- The last gear of a small toy drive; it turns the axle that carries both wheels.
- Axle: 3 mm steel, knurled at the gear's place. A 4.5 mm collar stops the gear; the collar's near face is the datum.
- Mate: an acetal pinion with 10 teeth, module 0.5, 20°, shift +0.3, centres 11.55 mm. Its teeth reach from 3.4 mm before the datum to 0.9 mm past it, and a larger gear begins where they end on the near side.
- Reduction 3.6:1, at 196 rpm.
- Housing: 10 mm radius round the axle.
- Torque: 45 mN m in a run, and up to about 105 mN m if somebody turns the wheels by hand.
- Volume: 100,000 a year, greased, indoors.

A 3.6:1 reduction from ten teeth needs 36, with a shift of −0.3 to match the pinion. The tips reach 9.35 mm, inside the housing's 10 mm.

Turning by hand is the worst load: 105 / 9 = 11.7 N on the teeth. The face is 2.8 mm wide, so with a form factor of about 0.35 the root sees 11.7 / (2.8 × 0.5 × 0.35) = 24 MPa, which nylon bears. A wider face would come too near the large gear beside it; this one keeps 0.6 mm clear.

Moulded nylon also suits the acetal pinion and the press fit. The 2.98 mm bore goes over the knurl, which bites into the plastic and passes the torque, and the collar sets the place along the axle. A lead-in on the collar's side guides the knurl in.

The pin gate feeds a pocket beside the bore, 0.6 mm deep, so that its scar stays below the face.

The part in build123d (millimetres):

```python
"""Output gear. z runs along the axle toward the collar, whose near face, the datum, lies at z = 11.9."""

import math
from build123d import *

DRAFT = 0.6  # degrees
LEAD_IN = 0.3
GATE_POCKET_D = 1.8
GATE_SINK = 0.6
WEB_GATE_R = 3
GEAR_PRESS_D = 2.98
MODULE = 0.5
PRESSURE_ANGLE = 20
TOOTH_THINNING = 0.04
DEDENDUM, TIP_LAND = 1.4, 0.14  # tips clear the roots by 0.25, and are shortened where they would be narrower than this
STAGES = [(10, 36, 0.3, -28), (10, 36, 0.3, 35), (9, 34, 0.35, -25)]
GEAR_FACES = [(9.1, 11.9), (5.2, 8.5), (2.2, 4.7)]


def slope(height, angle=DRAFT):
    return abs(height) * math.tan(math.radians(angle))


def peg(d, z0, z1, draft=DRAFT):
    """A round boss or core pin, d across at z0, that narrows toward z1 (widens, if the draft is negative)."""
    return turned([(0, z0), (d / 2, z0), (d / 2 - slope(z1 - z0, draft), z1), (0, z1)])


def bore(d, z0, z1, draft=0.0):
    """A hole from its mouth at z0, with a lead-in, to z1, where it is d across."""
    way, mouth = math.copysign(1, z1 - z0), d / 2 + slope(z1 - z0, draft)
    return turned([(0, z0), (mouth + LEAD_IN, z0), (mouth, z0 + way * LEAD_IN), (d / 2, z1), (0, z1)])


def gate_pocket(r, z, way=1):
    """The pocket for a pin gate in the face at z, so far from the axis; way: where the piece lies."""
    return Pos(r, 0) * peg(GATE_POCKET_D, z, z + way * GATE_SINK, 10)


def turned(profile):
    """A solid of revolution about z through the points (r, z)."""
    return Solid.revolve(Face(Wire.make_polygon([(r, 0, z) for r, z in profile])), 360, Axis.Z)


def half_tooth(teeth, shift, r):
    """Half the angle that a tooth fills at the radius r."""
    alpha, involute = math.radians(PRESSURE_ANGLE), lambda angle: math.tan(angle) - angle
    base = MODULE * teeth / 2 * math.cos(alpha)
    return (math.pi / 2 + 2 * shift * math.tan(alpha) - TOOTH_THINNING / MODULE) / teeth + involute(alpha) - involute(math.acos(min(base / r, 1)))


def tip_radius(teeth, shift):
    tip = MODULE * (teeth / 2 + 1 + shift)
    while 2 * tip * half_tooth(teeth, shift, tip) < TIP_LAND:
        tip -= 0.005
    return tip


def gear_outline(teeth, shift):
    """Involute teeth, the first on +x."""
    root, tip = MODULE * (teeth / 2 - DEDENDUM + shift), tip_radius(teeth, shift)
    half_at = lambda r: half_tooth(teeth, shift, r)
    at = lambda r, angle: Vector(r * math.cos(angle), r * math.sin(angle))
    radii = [root + (tip - root) * k / 6 for k in range(7)]
    edges, pitch = [], 2 * math.pi / teeth
    for middle in (k * pitch for k in range(teeth)):
        rising, falling = ([at(r, middle + side * half_at(r)) for r in radii] for side in (-1, 1))
        edges += [Edge.make_spline(rising), Edge.make_three_point_arc(rising[-1], at(tip, middle), falling[-1]), Edge.make_spline(falling[::-1]),
                  Edge.make_three_point_arc(falling[0], at(root, middle + pitch / 2), at(root, middle + pitch - half_at(root)))]
    return Face(Wire(edges))


def wheel_teeth(stage):
    (face, back), (_, teeth, shift, _) = GEAR_FACES[stage], STAGES[stage]
    return Solid.extrude(Pos(0, 0, face) * gear_outline(teeth, -shift), (0, 0, back - face))


with BuildPart() as part:
    add(wheel_teeth(0))
    add(bore(GEAR_PRESS_D, *GEAR_FACES[0][::-1]), mode=Mode.SUBTRACT)
    add(gate_pocket(WEB_GATE_R, GEAR_FACES[0][0]), mode=Mode.SUBTRACT)

result = part.part
```
